Two of these close round the end of each drone arm and carry the motor pod above and the spray bar below. Design one part that serves for both sides.

Datum: the middle of the clamp on the arm's axis; x along the arm, z up.

- Arm: a 35 mm tube. It has a 3.4 mm side hole for an M3 screw at x = 37 on one side and x = -37 on the other. The screw at x = 37 also holds the lamp in the tube's end.
- Pod: sits flat at z = 19.5, on M4 screws at x = ±37, y = ±17.
- Leads: rise from the tube through a 20 mm way at x = -28.
- Spray bar mount: sits flat at z = -28, on M3 screws at (29, 4) and (-29, -4).

The rotor lifts with up to 140 N, 14 mm outward of the datum, and its drag twists the pod about the vertical with up to 6.5 N m. Pesticide mist, rain, vibration. 8,000 a year.

Every screw's place repeats after a half turn about the vertical, so one casting can serve both sides. It needs a second 20 mm lead way at x = 28, so each piece has one way in use and one spare.

Tapped bosses, flat seats and a round saddle in one piece, 8,000 times a year, suit die casting in A380. The saddle's wall is 3.5 mm round the 35 mm tube, with two bands of 4.7 mm, but only 2 mm at the top, where the pod's flat cuts it. The clamp is 84 mm long. The pod's drag torque goes into screws 74 mm apart along the arm, so 6.5 N m makes only about 88 N there.

Lugs 7.5 mm thick hang below the tube. Each has a clearance hole at one end and an M4 thread at the other, so two screws draw the pair together. A 1 mm slit between the halves lets them grip. An M3 thread at x = 37 takes the screw that keys the clamp to the tube.

Holes are drilled and tapped in a jig, and the part is painted.

CAD program (build123d, mm):

```python
"""Pod clamp. One side of the split clamp: the pod joins the two at the top, and two screws draw their lugs together below."""

import math
from build123d import *

DRAFT = 1.0
CORE_DRAFT = 0.6
CLEAR = {3: 3.4, 4: 4.5, 5: 5.5, 6: 6.6}  # clearance holes, ISO 273
TUBE_D = 35
POD_CLAMP_X, POD_CLAMP_L, POD_CLAMP_D, POD_LUG_Z, POD_LUG_T, POD_SLIT = -14, 84, 42, -28, 8, 0.5
KEY_X = 37  # two screws key the clamp to the tube, and the outer one holds the lamp too
PINCH_X, PINCH_Z, POD_SCREW_X, POD_SCREW_Y = 36, -23, 37, 17
POD_Z = 19.5
WIRE_X = -42
WIRE_HOLE = 20
MOUNT_SCREW = (29, 4)


def lean(height, degrees=DRAFT):
    """How far a drafted wall moves in over that height."""
    return abs(height) * math.tan(math.radians(degrees))


def on_x(y=0, z=0):
    return Plane((0, y, z), x_dir=(0, 1, 0), z_dir=(1, 0, 0))


def on_y(x=0, z=0):
    return Plane((x, 0, z), x_dir=(1, 0, 0), z_dir=(0, 1, 0))


def on_z(x=0, y=0):
    return Plane((x, y, 0))


def turned(profile, on=Plane.XY, mode=Mode.ADD):
    """Feature: a profile of (radius, height) revolved about the plane's normal. A third number rounds that corner."""
    face = Face(Wire.make_polygon([(r, 0, z) for r, z, *_ in profile]))
    for r, z, radius in (corner for corner in profile if len(corner) == 3):
        face = face.fillet_2d(radius, [face.vertices().sort_by_distance((r, 0, z))[0]])
    revolve(on * face, Axis(on.origin, on.z_dir), mode=mode)


def boss(d, start, end, on=Plane.XY, draft=0, mode=Mode.ADD):
    """Feature: a round boss, d across at its start, which narrows by the draft."""
    turned([(0, start), (d / 2, start), (d / 2 - lean(end - start, draft), end), (0, end)], on, mode)


def bore(d, start, end, on=Plane.XY, draft=0):
    boss(d, start, end, on, draft, Mode.SUBTRACT)


def moved_in(corners, inset):
    """The corners of an anticlockwise polygon whose sides are moved in."""
    points, moved = [Vector(*p) for p in corners], []
    for a, b, c in zip(points[-1:] + points, points, points[1:] + points[:1]):
        m, n = (Vector(0, 0, 1).cross(side).normalized() for side in (b - a, c - b))
        moved.append(b + (m + n) * (inset / (1 + m.dot(n))))
    return moved


def outline(corners, radius=0, inset=0):
    """Sketch: a polygon with round corners."""
    face = Face(Wire.make_polygon(moved_in(corners, inset)))
    return face.fillet_2d(max(radius - inset, 0.5), face.vertices()) if radius else face


def oblong(x0, x1, y0, y1):
    return [(x0, y0), (x1, y0), (x1, y1), (x0, y1)]


def stack(corners, radius, levels, on=Plane.XY):
    """A solid through one outline at several (height, inset)."""
    return Solid.make_loft([on.offset(z) * outline(corners, radius, inset).outer_wire() for z, inset in levels], ruled=True)


def pad(corners, start, end, radius=0, draft=0, on=Plane.XY, mode=Mode.ADD):
    """Feature: an outline extruded from start to end, which narrows by the draft."""
    if draft:
        add(stack(corners, radius, [(start, 0), (end, lean(end - start, draft))], on), mode=mode)
    else:
        extrude(on.offset(start) * outline(corners, radius), end - start, dir=on.z_dir, mode=mode)


drilled = True

half, r = POD_CLAMP_L / 2, POD_CLAMP_D / 2
with BuildPart() as clamp:
    turned([(0, -half), (r, -half), (r, -29), (r + 1.2, -28), (r + 1.2, -14), (r, -13), (r, 13), (r + 1.2, 14), (r + 1.2, 28), (r, 29), (r, half),
            (0, half)], on_x())
    pad(oblong(-half, half, 12, -POD_LUG_Z), 0, POD_LUG_T, 0, DRAFT, on_y())
    for x in (-POD_SCREW_X, POD_SCREW_X):
        pad(oblong(x - 5, x + 5, -POD_Z - 2, -4), 0, POD_SCREW_Y + 4.5, 0, 1.5, on_y())
    pad(oblong(-half + 0.1, half - 0.1, -POD_Z, 40), POD_SLIT, 30, 0, CORE_DRAFT, on_y(), Mode.INTERSECT)
    bore(TUBE_D, -half, half, on_x())
    for x in (WIRE_X - POD_CLAMP_X, POD_CLAMP_X - WIRE_X):
        bore(WIRE_HOLE, 0, 30, on_z(x))
    if drilled:
        bore(CLEAR[4], 0, 10, on_y(PINCH_X, PINCH_Z))
        bore(4, 0, 10, on_y(-PINCH_X, PINCH_Z))
        bore(3, 0, POD_CLAMP_D, on_y(KEY_X))
        bore(3, POD_LUG_Z - 1, POD_LUG_Z + 8.5, on_z(*MOUNT_SCREW))
        for x in (-POD_SCREW_X, POD_SCREW_X):
            bore(4, POD_Z + 1, POD_Z - 8.5, on_z(x, POD_SCREW_Y))

result = clamp.part
```
